Under a drone's nose, a stabilised camera unit of about 10 g hangs from four soft dampers, and this bracket joins them to its roll motor. Taking the middle of the motor's rear face as origin (x aft, z up), the dampers have 3 mm necks at x -15.4 and -5.4, y ±6, with grooves from z 12.6 to 13.7. The motor is 11 mm across and 4.6 mm long, points forward, has a 2 mm hollow shaft and is held by 1.4 mm screws at z ±3.2. The swinging yoke in front of it has two ears at up to 8.2 mm radius, 4.6 to 5.7 mm ahead of the origin, starting 45 degrees either side of the top; the bracket must stop them 33 degrees from level, against 3 N mm. The yoke's plate lies as far ahead as its ears and runs out toward +y, up to 4.9 mm above and below the axis. The bay's walls are at y ±10.8 and x 3. 40,000 are made a year.

The loads are tiny, so the dampers' grooves settle the thickness: 1.1 mm for the leg and for the plate's front edge. Draft on its underside thickens the plate to 1.3 mm at the leg; at the rear dampers it is 1.2 mm, and their soft lips give way by the extra 0.1. PC-ABS is tough enough for knocks at that wall.

The bracket is an L. A level plate, 19.2 mm wide, has four 3 mm holes through which the damper necks are pulled. A leg about 10 mm wide drops from its rear edge to the motor, with two 1.6 mm screw holes and a 2 mm hole in line with the hollow shaft.

For the end stop, a block reaches forward over the motor, between the yoke's ears. It covers 12 degrees either side of the top, so an ear that starts at 45 meets it after 33. It begins at 7 mm radius, clear of the motor's 5.5 mm and, up to the stop, of the yoke's plate, and 3 N mm puts only about 0.4 N on it.

The mould opens along the roll axis, which frees leg and block. A slide from above forms the plate's edges and holes.

The model, in CadQuery:

```python
"""Gimbal mount. Hangs on the dampers; its leg carries the roll motor. The origin is the middle of that motor's seat."""

import math
import cadquery as cq

SIDES = (-1, 1)
DRAFT = 0.6  # degrees, on the moulded walls; short faces and small holes have none
SCREW_D = 1.4
ROLL_Z = 18
GIMBAL_H = 4.6
GIMBAL_PCD = 6.4
GIMBAL_BORE = 2
GIMBAL_WALL, MOUNT_X, MOUNT_Z = 1.1, -51.1, 30.6
DAMPERS, DAMPER_NECK = [(x, 6 * side) for x in (-66.5, -56.5) for side in SIDES], 3
ROLL_BLOCK = 12
ROLL_BLOCK_R = (7, 8.2)  # from and to; it stands clear of the yoke's plate, so that only the ears meet it


def lean(height):
    """How far a drafted wall leans over a height."""
    return height * math.tan(math.radians(DRAFT))


def polar(radius, angle):
    return radius * math.cos(math.radians(angle)), radius * math.sin(math.radians(angle))


def paired(x, y):
    return [(x, y * side) for side in SIDES]


def wedge(inner, outer, first, last):
    """A plan whose flanks point at the axis."""
    return [polar(r, a) for r, a in ((inner, first), (outer, first), (outer, last), (inner, last))]


GIMBAL_HOLES = paired(0, GIMBAL_PCD / 2)

under = MOUNT_Z - ROLL_Z

plate = (
    cq.Workplane("XY", origin=(0, 0, under - 1))
    .polyline([(-19, 9.6), (-2, 9.6), (GIMBAL_WALL, 6.2), (GIMBAL_WALL, -6.2), (-2, -9.6), (-19, -9.6)])
    .close()
    .extrude(1 + GIMBAL_WALL)
    .edges("|Z and (>Y or <Y) and (not <X)")
    .fillet(3)
    .edges("|Z and <X")
    .fillet(3.3)
)
below = (
    cq.Workplane("XZ")
    .polyline([(-20, under + lean(3)), (3, under - lean(20)), (3, 0), (-20, 0)])
    .close()
    .extrude(12, both=True)
)

# sections across x, with corners (z, y)
leg = (
    cq.Workplane("ZY")
    .polyline([(-5, 4.7), (under + 0.3, 5.6), (under + 0.3, -5.6), (-5, -4.7)])
    .close()
    .extrude(-GIMBAL_WALL)
    .edges("|X and <Z")
    .fillet(4.4)
)
# stands between the yoke's ears
block = (
    cq.Workplane("ZY")
    .polyline(wedge(*ROLL_BLOCK_R, -ROLL_BLOCK, ROLL_BLOCK))
    .close()
    .extrude(GIMBAL_H + GIMBAL_WALL, taper=DRAFT)
)

window = (
    cq.Workplane("XY", origin=(-10.5, 0, under - 1))
    .rect(11, 4.8)
    .extrude(3)
    .edges("|Z")
    .fillet(1.5)
)
damper_holes = (
    cq.Workplane("XY", origin=(0, 0, under - 1))
    .pushPoints([(x - MOUNT_X, y) for x, y in DAMPERS])
    .circle(DAMPER_NECK / 2)
    .extrude(3)
)
motor_holes = (
    cq.Workplane("YZ", origin=(-1, 0, 0))
    .pushPoints(GIMBAL_HOLES)
    .circle((SCREW_D + 0.2) / 2)
    .extrude(3)
)
bore = cq.Workplane("YZ", origin=(-1, 0, 0)).circle(GIMBAL_BORE / 2).extrude(3)

mount = (
    plate.cut(below)
    .union(leg)
    .union(block)
    .cut(window)
    .cut(damper_holes)
    .cut(motor_holes)
    .cut(bore)
)

result = mount
```
